- Four a year, for the trunk of a small walking robot: each holds two plates apart and parallel.
- Datum: the spacer's centre; y runs from plate to plate, x outward, z up.
- Plates: inner faces at y ±16, each 3 mm thick, with a 3.2 mm hole on the axis x 0, z 0. An M3 screw enters 7 mm from the front and an M3 stud 5 mm from the rear.
- Shoulder, at two of the four: an M3 screw comes in along x at y 0, z 0 and enters 5.4 mm. A 4.5 mm round collar is drawn against the side at x 3.
- A battery lies across two of the spacers, its underside at z 4. Its holder hooks round the lower inner edge.
- A servo case stands at x -7.
- Load: up to 4 N sideways at each end, when a servo stalls.

The collar and the battery both want a flat seat, so a rectangular bar suits better than a round or hexagonal one. I saw it from 6 x 8 mm aluminium and face it to 32 mm; that length sets the gap between the plates. The 6 mm width puts the outer side at x 3 and leaves 4 mm to the servo. The 8 mm height puts the top at z 4.

Each end is tapped M3 for 8 mm, enough for the 7 mm screw, and the 2.5 mm drill runs on to 10 mm so the tap has room. The holes stop 6 mm from the middle, so the M3 cross thread at the centre keeps 4.5 mm of metal on either side. It runs right through, so one piece serves left and right.

The 4 N hardly matters: over half the length it is 64 N mm, under 2 MPa. Aluminium is there for the threads, which get undone.

The model, in CadQuery:

```python
"""Spacer."""

import cadquery as cq

THICK_SHEET = 5
M3 = 3
M25 = 2.5
WASHER = 0.5
SERVO_W = 20
SERVO_PLAY = 0.4
LEG_GAP = SERVO_W + SERVO_PLAY
LEG_Y = LEG_GAP / 2 + THICK_SHEET
HIP_PLAY = 0.6  # end play of the robot's leg, which turns between the plates
HIP_SLEEVE_L = 2 * LEG_Y + HIP_PLAY
INNER_Y = HIP_SLEEVE_L / 2 + WASHER  # the plates' inner faces
SPACER_W, SPACER_H, SPACER_TAP, SPACER_DRILL = 6, 8, 8, 10

spacer = cq.Workplane("XY").box(SPACER_W, 2 * INNER_Y, SPACER_H)
for end in ("<Y", ">Y"):  # the spacer's two ends
    spacer = (
        spacer.faces(end)
        .workplane(origin=(0, 0, 0))
        .cboreHole(M25, M3, SPACER_TAP, SPACER_DRILL)  # the tap drill runs on
    )
spacer = (
    spacer.faces(">X")
    .workplane(origin=(0, 0, 0))
    .hole(M3)  # takes a shoulder screw
)

result = spacer
```
